- Joins one friction hinge to the moulded plastic lid of a floor-cleaning robot. The lid opens 90 degrees and must stay where it is left.
- Datum: the hinge axis, lid shut.
- Hinge leaf: 54 mm wide, its upper face 3 mm above the axis. Two M5 screws come up through it, 34 apart and 27 ahead of the axis; nothing can be held above them once the lid is on.
- Lid: four bosses with M5 threads, 34 apart across, in rows 50 and 102 ahead of the axis. Their length can follow this part.
- Load: 1.7 N m of hinge friction as the lid closes, 1 N m as it opens.
- Room: up to 120 ahead of the axis.
- Indoors, with splashes of water.
- 2,000 a year.

The hinge gives a moment, and plastic bosses take that badly from a single row of screws, where the joint rocks on its edge. Over two rows 52 mm apart, 1.7 N m becomes a push and a pull of 33 N.

A flat plate does this, 54 wide like the leaf and 94 long, laser-cut from 5052 aluminium, which stands splashes bare. At 4 mm thick, the section through the two nut holes is (54 - 12.8) x 4² / 6 = 110 mm³, so the stress is about 15 MPa and the plate hardly bends.

Four 5.5 mm holes take the lid's screws. The two holes for the leaf are 6.4 mm, for M5 clinch nuts pressed in beforehand, because nobody can reach a loose nut under the lid. Corners are rounded to 4 mm. The plate is the same left and right.

CAD program (CadQuery, mm):

```python
"""Hinge plate."""

import cadquery as cq

HINGE_Y, HINGE_W, HINGE_LEAF, HINGE_HOLES = 262, 54, 6, 34
HINGE_ARM = 27
HINGE_PLATE_T, HINGE_PLATE_Y, HINGE_ROWS = 4, (150, 244), (160, 212)  # two rows of bosses take the hinge's moment as push and pull
CLEAR = {3: 3.4, 4: 4.5, 5: 5.5, 6: 6.6, 8: 9}  # ISO 273, medium
CLINCH_HOLE = {3: 4.2, 4: 5.4, 5: 6.4}

LEAF_NUTS = [(x, -HINGE_ARM) for x in (HINGE_HOLES / 2, -HINGE_HOLES / 2)]
LID_SCREWS = [(x, y - HINGE_Y) for y in HINGE_ROWS for x in (HINGE_HOLES / 2, -HINGE_HOLES / 2)]


def make_hinge_plate():
    y0, y1 = (y - HINGE_Y for y in HINGE_PLATE_Y)
    return (
        cq.Workplane("XY", origin=(0, 0, HINGE_LEAF / 2))
        .center(0, (y0 + y1) / 2)
        .rect(HINGE_W, y1 - y0)
        .extrude(HINGE_PLATE_T)
        .edges("|Z")
        .fillet(4)
        .faces(">Z")
        .workplane(origin=(0, 0, 0))
        .pushPoints(LID_SCREWS)
        .hole(CLEAR[5])
        .faces(">Z")
        .workplane(origin=(0, 0, 0))
        .pushPoints(LEAF_NUTS)
        .hole(CLINCH_HOLE[5])
    )


result = make_hinge_plate()
```
